A vacuum pump's upright body tube carries a bare water coil, which needs a smooth cover against trolley knocks and dirt. Heights are from the pump's base; angles run anticlockwise from the side outlet, seen from above.
- Body tube: Ø406. It warms and must be free to grow.
- Coil: 10 mm tube on a 208 mm radius, centred from 305 to 835 mm up. A copper boss at 270° reaches 222 mm from the axis, up to 840 mm.
- Top: a stainless flange, Ø510, underside at 856 mm. Its bolt washers come in to 228 mm from the axis.
- Outlet cone: level axis at 0°, 200 mm up; Ø200 at the pump's axis, Ø100 at 440 mm out.
- At 150°, hoses reach two Ø30 water ports, 305 and 835 mm up, each 8 mm off centre, on opposite sides. A thermostat, 19 mm across, sits 349 mm up.
- No added plan size beyond the flange.
- No pressure load; 200 a year.

This is a dry cover, so knocks and fit decide its shape, not pressure. It is spun from stainless 304, 1.5 mm thick, as one smooth arc. Both ends are narrower than the belly, so the mandrel must split to come out.

- The belly is Ø498, inside the Ø510 flange. It stands 34 mm off the coil's turns, so a dent there must be that deep to touch them.
- The top is Ø450. That passes outside the copper boss and inside the bolt washers.
- The foot lies 250 mm up and clears the body tube by 0.7 mm. Only the top is welded, to the flange, so the tube can grow. From there the arc flares enough to pass the lowest wound turn by 3 mm.

A notch of 78.5 mm radius lets the foot pass over the outlet cone. Two windows, 50 mm wide, open the ports: the lower one also takes the thermostat, and the upper one runs out at the top edge.

The model, in CadQuery:

```python
"""Barrel. Its foot is at z = 0, which lies 250 mm above the pump's base."""

import math

import cadquery as cq

BORE, WALL = 400, 3
BODY_D = BORE + 2 * WALL  # a wall that bears vacuum and welds
SHELL_PLAY = 1.5
BARREL_T, NOTCH_R = 1.5, 78.5  # its wall, and its notch over the cone
BARREL_ARC = [((BODY_D + SHELL_PLAY) / 2 + BARREL_T, 250), (249, 600), (225, 856)]  # outside radius and height: foot, belly, top
BARREL_Z = BARREL_ARC[0][1]
CONE_Z = 200
WATER_ANGLE = 150
WINDOW_W, WINDOW_R, WINDOWS = 50, 10, [(285, 370), (815, 870)]  # in the barrel, over the two water ports; heights are from the pump's base

foot, belly, top = [(r, z - BARREL_Z) for r, z in BARREL_ARC]
arc = cq.Edge.makeThreePointArc(cq.Vector(*foot), cq.Vector(*belly), cq.Vector(*top))
center, radius = arc.arcCenter(), arc.radius()


def inside(z):
    """The point of the barrel's inner face at a height."""
    return center.x + math.sqrt((radius - BARREL_T) ** 2 - (z - center.y) ** 2), z


barrel = (
    cq.Workplane("XZ")
    .moveTo(*foot)
    .threePointArc(belly, top)
    .lineTo(*inside(top[1]))
    .threePointArc(inside(belly[1]), inside(foot[1]))
    .close()
    .revolve(360, (0, 0), (0, 1))
)

notch = cq.Workplane("YZ", origin=(0, 0, CONE_Z - BARREL_Z)).circle(NOTCH_R).extrude(BODY_D)
barrel = barrel.cut(notch)

for low, high in WINDOWS:
    window = (
        cq.Workplane("XY")
        .box(BODY_D, WINDOW_W, high - low, centered=(False, True, True))
        .edges("|X")
        .fillet(WINDOW_R)
        .rotate((0, 0, 0), (0, 0, 1), WATER_ANGLE)
        .translate((0, 0, (low + high) / 2 - BARREL_Z))
    )
    barrel = barrel.cut(window)

result = barrel
```
